When a welding robot's control fails, this part ends the turning of its waist. It rides on the turret and meets a fixed peg, which may come from either side with 35 kN, after 165° of free travel each way. Radii are from the waist axis, heights from the turret's underside. The turret's iron rim offers a flat at radius 164, between 0 and 32 high. The peg points outward, 51 below; it tapers from 32 to 18 across and ends at radius 240. The column beneath reaches out to 187 at 101 below, and farther lower down. A polyurethane block must be held in the peg's path: 70 along the path, 64 high and 50 radially. The force acts at a radius of about 216. One part for each robot makes 25 a year.

The peg pushes 67 mm below the middle of the rim, so the fastening takes a turning moment as well as a side force. Two 12 mm dowels, 80 apart, each bear 17.5 kN sideways and 35 × 67 / 80 = 29 kN up or down. Together that is 34 kN, or 300 MPa of shear in a hardened pin. Both must carry, so both sit in close round holes, held in position to 0.02. Two M12 between them clamp a 26 mm thickness.

Below the rim the block stands 26 mm off the flat, at radius 190, and so clears the column. A pocket takes the buffer, and a slot 32 high runs through from side to side at the peg's height. The peg enters it and presses one end of the buffer, while shoulders above and below the slot hold the other end. The outer wall, 14 thick, starts 1 mm beyond the peg's tip. The buffer is glued to this wall, because the pocket is open toward the column and 12 mm higher than the block.

That wall carries the lower shoulder's load in torsion, at roughly 90 MPa. Milled 7075-T6 leaves a wide margin there.

The model, in CadQuery:

```python
"""Waist stop. The peg presses one end of the buffer, and the shoulders at the other end hold it.

The origin is the middle of the rim's flat, at radius 164 and 16 above the turret's underside; y points up and z outward.
PEG_Z and TURRET_Z are heights above the floor.
"""

import math
import cadquery as cq

CLEAR = {3: 3.4, 4: 4.5, 5: 5.5, 6: 6.6, 8: 9, 10: 11, 12: 13.5}
SINK = {3: (6, 3.5), 4: (8, 4.5), 5: (10, 6), 6: (11, 7), 8: (15, 9), 10: (18, 11), 12: (20, 13)}  # counterbores for ISO 4762
PIN_PLAY = 0.02
PEG_Z = 550
TURRET_Z = 601

WAIST_BUFFER_WIDTH, WAIST_BUFFER_DEPTH, WAIST_BUFFER_HEIGHT = 70, 64, 50
DOG_W = 104
DOG_NECK = 26
DOG_WALL = 14
DOG_SLOT = 32
DOG_CORNER = 6
DOG_SCREWS, DOG_DOWELS, DOG_BOLT = 40, 80, 12  # spans, and the size of both
TURRET_EDGE = 32


def tan(degrees):
    return math.tan(math.radians(degrees))


def reamed(d, depth):
    """The cutter of a blind reamed hole that runs up from the origin, with its pilot drill's tip."""
    r, core, deep = d / 2, round(d - 0.2, 1) / 2, depth + 0.6
    return (
        cq.Workplane("XZ")
        .polyline([(0, 0), (r, 0), (r, depth), (core, depth), (core, deep), (0, deep + core * tan(31))])
        .close()
        .revolve(360, (0, 0), (0, 1))
    )


DOG_PEG_Y = PEG_Z - TURRET_Z - TURRET_EDGE / 2
DOG_POCKET_H, DOG_FLOOR = WAIST_BUFFER_DEPTH + 2 * DOG_CORNER, DOG_NECK + WAIST_BUFFER_HEIGHT + 1
DOG_T, DOG_LOW = DOG_FLOOR + DOG_WALL, DOG_PEG_Y - DOG_POCKET_H / 2 - 12


def dog_band(low, high, height, width=DOG_W):
    return cq.Workplane("XY").center(0, (low + high) / 2).rect(width, high - low).extrude(height)


dog_pocket = dog_band(
    DOG_PEG_Y - DOG_POCKET_H / 2, DOG_PEG_Y + DOG_POCKET_H / 2, DOG_FLOOR, WAIST_BUFFER_WIDTH + 0.2
).edges("|Z").fillet(DOG_CORNER + 0.5)

dog = (
    dog_band(DOG_LOW, TURRET_EDGE / 2, DOG_T)
    .edges("|Z").fillet(4)
    .cut(dog_band(DOG_LOW, -TURRET_EDGE / 2, DOG_NECK))
    .cut(dog_pocket)
    .cut(dog_band(DOG_PEG_Y - DOG_SLOT / 2, DOG_PEG_Y + DOG_SLOT / 2, DOG_FLOOR))
)

dog = (
    dog.faces(">Z").workplane(origin=(0, 0, 0))
    .pushPoints([(DOG_SCREWS / 2, 0), (-DOG_SCREWS / 2, 0)])
    .cboreHole(CLEAR[DOG_BOLT], SINK[DOG_BOLT][0], DOG_T - DOG_NECK)
)

dowel_hole = reamed(DOG_BOLT + PIN_PLAY, 22)
for x in (DOG_DOWELS / 2, -DOG_DOWELS / 2):
    dog = dog.cut(dowel_hole.translate((x, 0, 0)))

result = dog
```
